A 0.9 kg sampling head travels 250 mm front to back above an analyzer's mounting plate. Design the upright that carries its drive. Heights are from that plate, y from the unit's front wall.

- 12 mm ball guide, 300 long, centred at y = 119, height 200.65; M3 screws at y = 31.5, 106.5, 181.5, 256.5.
- 42 mm stepper at y = -46 and adjustable M4 idler at y = 290, height 233.65; home switch at y = -46, height 181.15.
- M5 buffer pins at y = -39.5 and 287.5, height 208.65; a stop gives 100 N.
- Cable trough: M3 at y = 20, 134, 250, height 248.65.
- Braces behind: a post at y = 10.2 (M3, heights 183 and 218) and a gusset at y = 283.2 (heights 40 and 155).
- Below, everything forward of y = 246 stays free; a wall stands at y = 304.
- Plate: 3 mm dowel at y = 270, M3 screws from below at y = 257 and 294.
- 300 a year.

Since nothing may stand below the guide forward of y = 246, the plate is an inverted L: a beam with one leg at the rear, its front end held by the post behind it. It is laser-cut from 6.35 mm 6061-T6, and its foot is milled because the guide's height follows from it.

The beam runs from y = -68 to 301 and is 83 mm high, enough for guide, belt, switch and trough. The leg starts at y = 250 and is 51 mm wide. If it alone took a 100 N stop at height 208.65, the moment of 20.9 N m over 2750 mm³ would give about 8 MPa.

One reamed 3.02 mm hole in the foot takes the dowel. The gusset's screws pass through 3.4 mm holes; the post's are countersunk, so their heads stay flush. The idler has a 9 mm slot to tension the belt, and the buffer pins screw into M5 threads. The plate is anodised.

The part in CadQuery (millimetres):

```python
"""Gantry. Here x is the brief's y, and y is the height from the guide's middle, which lies 200.65 above the mounting plate."""

import cadquery as cq

PLATE_T = 6.35
M3 = 3
M5 = 5
FREE3, FREE4 = 3.4, 4.5  # clearance holes
SINK3 = 6.9
EDGE_TAP = 10  # depth of tapped holes in a plate's edge
DATUM_Z = 208
DATUM = DATUM_Z + PLATE_T
STOP_D = 3
MOTOR_PITCH = 31  # NEMA 17 face
PILOT_HOLE = 22.2
RAIL_PITCH = 25  # MGN12C
IDLER_SLOT = 9
SWITCH_HOLES = [(-9.5, 0), (9.5, 0)]
SAMPLE_Y, WASH_Y = 16, 266
GANTRY_Z = 415
GANTRY_BEAM = ((-68, 301), (389, 472))
GANTRY_LEG = 250
GANTRY_SCREWS = (257, 294)
GANTRY_PIN = 270
PIN_DEEP = 6
GUSSET_Y = 280
GUSSET_SCREWS = (40, 155)
POST_Y = 7
POST_SCREWS = (183, 218)
TROUGH_SCREWS = [(y, 463) for y in (20, 134, 250)]
HEAD_AXIS = dict(rail=(119, 300, (2, 5, 8, 11)), motor=(-46, 33), idler=(290, 33), switch=(-46, -19.5))
SLIDE_Y = (-48, 14)
BUFFER_D = 12
BUFFER_Y = 8
HEAD_OVERRUN = 1.5
HEAD_STOPS = [(end + edge + side * (HEAD_OVERRUN + BUFFER_D / 2), BUFFER_Y) for side, end, edge in zip((-1, 1), (SAMPLE_Y, WASH_Y), SLIDE_Y)]
DOWEL_FIT, LEAD_IN = STOP_D + 0.02, 0.8  # slip fit over a dowel; what a chamfer adds to a seat's diameter


def moved(points, by):
    return [(x + by[0], y + by[1]) for x, y in points]


def rail_screws(rail):
    """Places along a guide rail of the holes that take a screw."""
    middle, length, used = rail
    return [(middle + (k - (length - 10) // RAIL_PITCH / 2) * RAIL_PITCH, 0) for k in used]


GUSSET_HOLES, POST_HOLES = ([(y + PLATE_T / 2, DATUM + z - GANTRY_Z) for z in heights] for y, heights in ((GUSSET_Y, GUSSET_SCREWS), (POST_Y, POST_SCREWS)))

# A beam on a rear leg; the foot is milled. y = 0 is the guide's middle.
(a, b), (low, high) = GANTRY_BEAM[0], [z - GANTRY_Z for z in GANTRY_BEAM[1]]
foot = DATUM - GANTRY_Z
gantry = (
    cq.Workplane("XY")
    .polyline([(GANTRY_LEG, low), (GANTRY_LEG, foot), (b, foot), (b, high), (a, high), (a, low)])
    .close()
    .extrude(-PLATE_T)
)
for x, y, r in [(GANTRY_LEG, low, 8), (b, high, 4), (a, high, 4), (a, low, 3)]:
    gantry = gantry.edges(cq.selectors.NearestToPointSelector((x, y, -PLATE_T / 2))).fillet(r)

# Seats of motor, rail, idler and home switch; the idler's slot tensions the belt.
gantry = (
    gantry.faces(">Z").workplane(origin=(0, 0, 0))
    .pushPoints([HEAD_AXIS["motor"]]).hole(PILOT_HOLE)
    .pushPoints([HEAD_AXIS["motor"]])
    .rect(MOTOR_PITCH, MOTOR_PITCH, forConstruction=True).vertices().hole(FREE3)
    .pushPoints(rail_screws(HEAD_AXIS["rail"]) + moved(SWITCH_HOLES, HEAD_AXIS["switch"])).hole(M3)
    .pushPoints([HEAD_AXIS["idler"]]).slot2D(IDLER_SLOT, FREE4).cutThruAll()
)

# Taps and dowel seat in the edge that stands on the datum plate.
gantry = (
    gantry.faces("<Y").workplane(origin=(0, foot, -PLATE_T / 2))
    .pushPoints([(x, 0) for x in GANTRY_SCREWS]).hole(M3, EDGE_TAP)
    .pushPoints([(GANTRY_PIN, 0)]).cskHole(DOWEL_FIT, DOWEL_FIT + LEAD_IN, 90, PIN_DEEP)
)

# Gusset, post, trough and head stops
gantry = (
    gantry.faces(">Z").workplane(origin=(0, 0, 0))
    .pushPoints(GUSSET_HOLES).hole(FREE3)
    .pushPoints(POST_HOLES).cskHole(FREE3, SINK3, 90)
    .pushPoints(moved(TROUGH_SCREWS, (0, -GANTRY_Z))).hole(M3)
    .pushPoints(HEAD_STOPS).hole(M5)
)

result = gantry
```
